- Carries the light of one white LED out through the front shell of a small drone, as a headlight.
- Datum: the LED's axis, with z = 0 on the face of its circuit board.
- LED: allow 2.6 mm across and 1.1 mm high.
- Shell: a bore that narrows from 4.4 to 4.3 mm, with a shoulder facing the board at z = 1.1 mm. Below the shoulder the bore is at least 5.35 mm. The shell's rim is at z = 5.1 mm; stay behind it, out of the way of scratches.
- Held only by board and shell: no glue, no screw.
- The LED's chip may reach about 86 °C.
- No load but its own weight in a hard landing.
- 400,000 a year.

Clear, tough and safe beside a warm LED: that points to polycarbonate, moulded between polished halves.

The lens stands on the board. A flange 5.2 mm across and 1.05 mm thick lies under the shell's shoulder at 1.1 mm, so it is trapped with 0.05 mm of play. The mould parts and is gated at the flange, where no light is wanted.

A pocket 1.2 mm deep and 2.7 to 2.9 mm across clears the LED. Light that enters through its flat roof bends to within 39 degrees of the axis. It then meets the barrel's wall at more than 50 degrees from square, beyond polycarbonate's limit of 39, so the wall reflects it all without a coating.

The barrel tapers from 4.26 to 4.16 mm, which follows the bore and frees it from the mould. It ends at 4.7 mm, 0.4 behind the rim. The front has a flat-bottomed recess 1 mm deep, 2.4 mm across at its mouth.

CAD program (CadQuery, mm):

```python
"""Headlight lens. A light guide that stands on the light board, over its LED."""

import cadquery as cq

LAMP_D = 4.3
LAMP_FRONT = 38.6
LENS_FLANGE = 5.2
NOSE_FLOOR = 34.6
LIGHT_BOARD_Y = 33.5  # its front face


flange, length = NOSE_FLOOR - LIGHT_BOARD_Y - 0.05, LAMP_FRONT - LIGHT_BOARD_Y - 0.4

result = (
    cq.Workplane("XZ")
    .polyline([
        (1.45, 0),
        (LENS_FLANGE / 2, 0),
        (LENS_FLANGE / 2, flange),
        (LAMP_D / 2 - 0.02, flange),
        (LAMP_D / 2 - 0.07, length),
        (1.2, length),
        (0.8, length - 1),
        (0, length - 1),
        (0, 1.2),
        (1.35, 1.2),
    ])
    .close()
    .revolve(360, (0, 0), (0, 1))
)
```
